A pH electrode holds salt solution in a plastic tube round a glass stem. The same stopper should close the tube at both ends, so we need 12,000 a year for 6,000 electrodes.

Datum: the tube's axis. Where the stopper sits, the tube's bore narrows from about 9.06 to 8.95 mm, then steps in to 8.3; the stopper is pushed home against that step. The seat is 6.3 mm long, and at the lower end the stopper must fill it exactly, or air collects beside the sensor.

The glass stem, 4 mm across, passes through the middle. A rigid pin, 1.2 mm across, passes through 3.25 mm off the axis: a porous plug at one end, a wire's sleeve at the other. All three joints must hold liquid without cement. The glass must not be strained hard.

It touches samples and 3 M potassium chloride from 0 to 80 C.

Sealing on bore, stem and pin at once calls for soft rubber under squeeze. Silicone stays soft over 0 to 80 C and is not attacked by salt solution. It is compression moulded, parted at one chamfer so that the flash stays off the sealing band.

The bung is 9.8 mm across with a 3.7 mm centre hole. Between the 9 mm bore and the 4 mm stem its 3.05 mm wall is pressed to 2.5, about 18%. The side hole is 1.0 mm for the 1.2 mm pin.

Rubber keeps its volume, so what is squeezed sideways comes out as length. The free ring has about 64 mm2 of section and the fitted one 50. A bung moulded 5 mm long therefore grows to about 6.3 mm, which is the length of the seat. Moulded at 6.3 it would stand proud.

Chamfers of 0.4 mm on both outer edges help it into the tube, and it can go in either way up.

CAD program (FreeCAD, mm):

```python
"""Bung."""

import FreeCAD as App
import Part
from FreeCAD import Vector

BUNG_D, BUNG_H, JUNCTION_D, JUNCTION_X = 9.8, 5, 1.2, 3.25
STEM_D = 4

bung = Part.makeCylinder(BUNG_D / 2, BUNG_H)
rims = [e for e in bung.Edges if isinstance(e.Curve, Part.Circle)]
bung = bung.makeChamfer(0.4, rims)

bore = Part.makeCylinder((STEM_D - 0.3) / 2, BUNG_H)
junction = Part.makeCylinder(JUNCTION_D / 2 - 0.1, BUNG_H, Vector(JUNCTION_X, 0, 0))

result = bung.cut(bore).cut(junction)
Part.show(result)
```
